This piece carries a still camera and swings with it about a fore-and-aft roll axis, 25° each way, inside a narrow aircraft nose. The axis passes through the middle of the camera's body, which is 134 mm long and 90 mm wide, with its edges rounded to 4 mm. The camera is held only on one long side, 45 mm from the axis, by a 1/4-20 UNC socket 9 mm aft of the body's middle and a 5 mm pin 14 mm further aft. In front, a motor's rotor has four M3 threads on a 19 mm circle, with an open 5 mm bore in the centre; behind, an M4 button-head screw with a 2.2 mm head serves as axle. Payloads reach 2 kg, and the catapult throws them aft with 268 N. We build 120 a year.

One strip bent to a U joins all three neighbours: the base lies along the camera's side, and the legs reach across its ends to the axis. It is 5052-H32, 3 mm thick and 40 mm wide, laser-cut flat with its holes and bent twice at an inside radius of 4 mm.

The legs stand 139 mm apart, 2.5 mm off each end of the camera, which leaves 0.3 mm over the axle's head. That gap matters at launch. The full 268 N would bend the rear leg by 1.3 mm and to about 200 MPa. Instead the camera meets the axle's head after 0.3 mm, at some 47 MPa, and pushes straight on the axle.

The legs end in a 20 mm radius about the axis, so they have no corners that sweep out as the cradle rolls. The base has a 6.6 mm hole for the camera's screw and a 5.1 mm one for the pin.

The part in CadQuery (millimetres):

```python
"""Cradle. A strip bent to a U about the camera; the roll axis is x."""

import cadquery as cq

LENS_X = 152
CAMERA_X = 143
CAMERA = (134, 90, 42)
CRADLE, CRADLE_T, CRADLE_W, CRADLE_BEND = 139, 3, 40, 4
CAMERA_PIN, CAMERA_PIN_X = (5, 6), LENS_X + 14  # ISO 1222: it keeps the camera from turning on its screw
GIMBAL_ROTOR_PCD = 19


def block(half, ys, r):
    """A block as wide as the strip, with its two corners at the high y rounded."""
    return (
        cq.Workplane("XY", origin=(0, ys[0], 0))
        .box(2 * half, ys[1] - ys[0], CRADLE_W, centered=(True, False, True))
        .edges("|Z and >Y")
        .fillet(r)
    )


side, end, t = CAMERA[1] / 2, CRADLE / 2, CRADLE_T
band = block(end + t, (-40, side + t), CRADLE_BEND + t).cut(block(end, (-60, side), CRADLE_BEND))
outline = cq.Workplane("YZ").center(40, 0).slot2D(80 + CRADLE_W, CRADLE_W).extrude(CRADLE, both=True)

rotor_screws = (
    cq.Workplane("YZ").polarArray(GIMBAL_ROTOR_PCD / 2, 0, 360, 4).circle(3.4 / 2).extrude(-CRADLE)
)
rotor_bore = cq.Workplane("YZ").circle(8 / 2).extrude(-CRADLE)
pivot = cq.Workplane("YZ").circle(4.2 / 2).extrude(CRADLE)
camera_screw = (
    cq.Workplane("XZ").center(LENS_X - CAMERA_X, 0).circle(6.6 / 2).extrude(-CAMERA[1])
)  # for the camera's 1/4-20 UNC screw
camera_pin = (
    cq.Workplane("XZ")
    .center(CAMERA_PIN_X - CAMERA_X, 0)
    .circle((CAMERA_PIN[0] + 0.1) / 2)
    .extrude(-CAMERA[1])
)

result = (
    band.intersect(outline)
    .cut(rotor_screws)
    .cut(rotor_bore)
    .cut(pivot)
    .cut(camera_screw)
    .cut(camera_pin)
)
```
